This shaft carries the tilt drive of a robot's wrist from a spur wheel at the rear to a bevel gear at the front, while a separate 25 mm shaft turns inside it. Positions run along the axis from the bevel gears' apex, negative to the rear. The spur wheel, with a 46.95 mm bore and a 152 mm pitch circle, sits at -467 to -449; the bevel gear, with a 49.97 mm bore, at -70 to -42; and a 50 × 65 × 7 ball bearing at -289 to -282. Both gears are shrunk on over 8 × 7 × 16 mm keys sunk 4 mm. Two needle bearings, 25 × 32 × 20, must guide the inner shaft. From -446 to -298 the shaft runs inside a reducer with a 54 mm bore. Torque peaks at 123 N m and speed at about 1,200 rpm, in oil. Production is 1,000 a year.

Everything outside must pass a 54 mm bore and everything inside must clear a 25 mm shaft, so the part is a tube, turned and bored from both ends in 42CrMo4. It is 427 mm long.

The outside steps down to the rear: 50.01 mm under bevel gear and bearing, 49.9 mm through the reducer, 47.01 mm under the spur wheel. The bearing therefore slides on from the rear without scraping a seat, and a circlip groove at its rear face keeps it.

The bore is 30 mm, opened to 31.98 mm for the needles at -444 to -424 and -92 to -72. These places lie 5 and 2 mm clear of the shrunk hubs, which would close the bore on the needles.

The circlip groove is weakest, 47 over 30 mm, because the spur wheel hangs 168 mm behind it. At peak torque the wheel's 20° teeth push with 123,000 / 76 / cos 20° = 1,720 N, which bends the groove with 1,720 × 168 / 8,500 = 34 MPa if the inner shaft takes no share. The notch can raise that fourfold, to 136 MPa; quenched and tempered 42CrMo4 bears about 350 MPa in rotating bending.

The rear end, 47 over 32.5 mm, sees 123,000 / 15,700 = 8 MPa in torsion, with 3.25 mm left under the key slot.

The part in FreeCAD (millimetres):

```python
"""A5 hollow shaft."""

import FreeCAD as App
import Part
from FreeCAD import Vector

JOURNAL = 0.01  # on a shaft under a bearing
SEAT = 0.02     # off the bore round a bearing that no shoulder keeps


def turned(profile):
    """Revolves a half section of (radius, height) points about the Z axis."""
    points = [Vector(r, 0, z) for r, z in profile]
    half = Part.Face(Part.makePolygon(points + points[:1]))
    return half.revolve(Vector(0, 0, 0), Vector(0, 0, 1), 360)


def stepped(start, steps, edge=0.5):
    """One side of a half section from (diameter, end) steps, a third number being the length of a ramp up to it; the corners at both ends are broken (a negative edge, in a bore)."""
    points, at = [], start
    for d, end, *ramp in steps:
        points += [(d / 2, at + sum(ramp)), (d / 2, end)]
        at = end
    (r0, z0), (r1, z1) = points[0], points[-1]
    return [(r0 - edge, z0), (r0, z0 + abs(edge)), *points[1:-1], (r1, z1 - abs(edge)), (r1 - edge, z1)]


class Key:
    """A parallel key to DIN 6885 A, on the +X side of a shaft along Z."""

    def __init__(self, shaft, width, height, length, sunk):
        self.shaft = shaft
        self.width = width
        self.height = height
        self.length = length
        self.sunk = sunk

    @property
    def floor(self):
        return self.shaft / 2 - self.sunk

    @property
    def seat(self):
        """The width of the shaft's slot, P9."""
        return self.width - 0.02

    def slot(self, z):
        x, r = self.floor, self.seat / 2
        low, high = z - self.length / 2, z + self.length / 2
        a, b = Vector(x, -r, low + r), Vector(x, r, low + r)
        c, d = Vector(x, r, high - r), Vector(x, -r, high - r)
        plan = Part.Wire([
            Part.Arc(a, Vector(x, 0, low), b).toShape(),
            Part.LineSegment(b, c).toShape(),
            Part.Arc(c, Vector(x, 0, high), d).toShape(),
            Part.LineSegment(d, a).toShape(),
        ])
        return Part.Face(plan).extrude(Vector(self.height, 0, 0))


WRIST_GEAR_WIDE = 18
A4_FACE_X = -290
GEAR_PLANES = (-446, -467, -494)  # rear faces of the wrist's three spur wheels; the second sits on this shaft
HOLLOW_D, HOLLOW_BORE, CORE_D = 50, 30, 25
A5_KEY, HOLLOW_KEY = (Key(d, 8, 7, 16, 4) for d in (HOLLOW_D - 3, HOLLOW_D))
BIG_BEVEL = (32, 14, 58)
NEEDLE = (CORE_D, 32, 20)
BIG_BEVEL_SHOULDER = 42
NEEDLES_X, TAIL_BEARING_X, HOLLOW_REAR = (GEAR_PLANES[1] + WRIST_GEAR_WIDE + 5, -92), A4_FACE_X + 1, GEAR_PLANES[1] - 2
TAIL_CLIP_GROOVE, TAIL_CLIP_SLOT = 47, 2.15  # diameter and width of the groove for a DIN 471 ring
HOLLOW_BORES = [
    (NEEDLE[1] + 0.5, NEEDLES_X[0] - 1),
    (NEEDLE[1] - SEAT, NEEDLES_X[0] + NEEDLE[2], 1),
    (HOLLOW_BORE, NEEDLES_X[1]),
    (NEEDLE[1] - SEAT, NEEDLES_X[1] + NEEDLE[2]),
    (NEEDLE[1] + 0.5, -BIG_BEVEL_SHOULDER, 1),
]
HOLLOW_STEPS = [
    (A5_KEY.shaft + JOURNAL, GEAR_PLANES[1] + WRIST_GEAR_WIDE),
    (HOLLOW_D - 0.1, TAIL_BEARING_X - TAIL_CLIP_SLOT),
    (TAIL_CLIP_GROOVE, TAIL_BEARING_X),
    (HOLLOW_D + JOURNAL, -BIG_BEVEL_SHOULDER),
]
HOLLOW_SECTION = stepped(HOLLOW_REAR, HOLLOW_STEPS, 1) + stepped(HOLLOW_REAR, HOLLOW_BORES, -0.5)[::-1]
HOLLOW_KEYS = [(A5_KEY, GEAR_PLANES[1] + WRIST_GEAR_WIDE / 2 - 0.5), (HOLLOW_KEY, -BIG_BEVEL[2])]

shaft = turned(HOLLOW_SECTION)
for key, z in HOLLOW_KEYS:
    shaft = shaft.cut(key.slot(z))

result = shaft.removeSplitter()
Part.show(result)
```
